- Part of a forklift's lifting carriage: it joins the two side plates and backs the tilt cylinders.
- Datum: truck's middle plane, and the floor with the forks down; mm.
- Side plates: inner faces at ±190.
- A shelf joins it above, underside at 302.
- Two cylinders bolt to the front face, centred at ±105 and 222 high: 72 square bodies, four M8 each, 54 x 54 apart. At relief pressure each pushes back with 34 kN.
- Two fixed plates below, 35 to 50 either side of the middle, reach up to 150. The carriage may sink 15 below its normal rest.
- Chain anchors pass through the shelf at ±172. Their shanks end at 280, and nuts 20 high must go on from below.
- Indoors; 150 a year.

Bending between the side plates sizes this piece. Each cylinder pushes 85 mm in from its support, so the middle carries 34 kN x 85 mm = 2.9 kN m. At 25 mm thick, the section through two threads keeps 121 mm and 12,600 mm³. That gives 230 MPa at relief pressure, counting no help from the shelf, and S355 takes it.

The plate is laser-cut, drilled in a jig and welded in. It spans ±190 mm from 165 up to the shelf at 302 mm. Its lower edge is notched to 180 mm within ±60 mm. Without the notch, a carriage sunk by 15 mm would touch the fixed plates; with it, 15 mm remains.

Outside ±150 mm the top is cut down to 254 mm. That leaves 26 mm under the chain anchors' shanks, enough to bring a 20 mm nut in. The M8 threads run through the full 25 mm; the thrust itself goes straight into the face.

The part in OpenSCAD (millimetres):

```openscad
// Carriage cross.

$fn = 96;

KEEL_X = 35;
KEEL_T = 15;
CHAIN_X = 172;
UNDERRUN = 15;
SIDE_X = 190;
CROSS_T = 25;
SHELF_Z = 302;
CROSS_Z = [165, 254];
TILT_X = 105;
TILT_Z = 222;
TILT_BOLTS = [54, 54];
TILT_BOLT_D = 8;
SIDES = [1, -1];

low = CROSS_Z[0];
high = CROSS_Z[1];
keels = KEEL_X + KEEL_T + 10;
nuts = CHAIN_X - 22;

function unit(v) = v / norm(v);
function point(c) = [c.x, c.y];

// The arc that rounds the square corner b between its neighbours a and c.
function arc(a, b, c, r) =
    let (u = unit(a - b), v = unit(c - b))
    [for (t = [0 : 360 / $fn : 90]) b + r * (u * (1 - sin(t)) + v * (1 - cos(t)))];

// A polygon with square corners; the third number at a corner is its radius.
module outline(corners) {
    n = len(corners);
    polygon([
        for (i = [0 : n - 1])
            let (b = corners[i], r = b[2])
            each r > 0
                ? arc(point(corners[(i + n - 1) % n]), point(b), point(corners[(i + 1) % n]), r)
                : [point(b)]
    ]);
}

function mirrored(half) = concat(
    half,
    [for (i = [len(half) - 1 : -1 : 0]) [-half[i].x, half[i].y, half[i][2]]]
);

module grid(pitches, centre = [0, 0]) {
    for (i = [-1, 1], j = [-1, 1])
        translate([centre.x + i * pitches.x / 2, centre.y + j * pitches.y / 2])
            children();
}

// it is notched for the keels, and its corners are cut down for the anchors' nuts
module cross_plate() {
    rotate([90, 0, 0])
        linear_extrude(CROSS_T)
            difference() {
                outline(mirrored([
                    [keels, low + UNDERRUN, 6],
                    [keels, low, 6],
                    [SIDE_X, low, 0],
                    [SIDE_X, high, 0],
                    [nuts, high, 10],
                    [nuts, SHELF_Z, 0]
                ]));
                for (side = SIDES)
                    grid(TILT_BOLTS, [side * TILT_X, TILT_Z])
                        circle(d = TILT_BOLT_D);
            }
}

cross_plate();
```
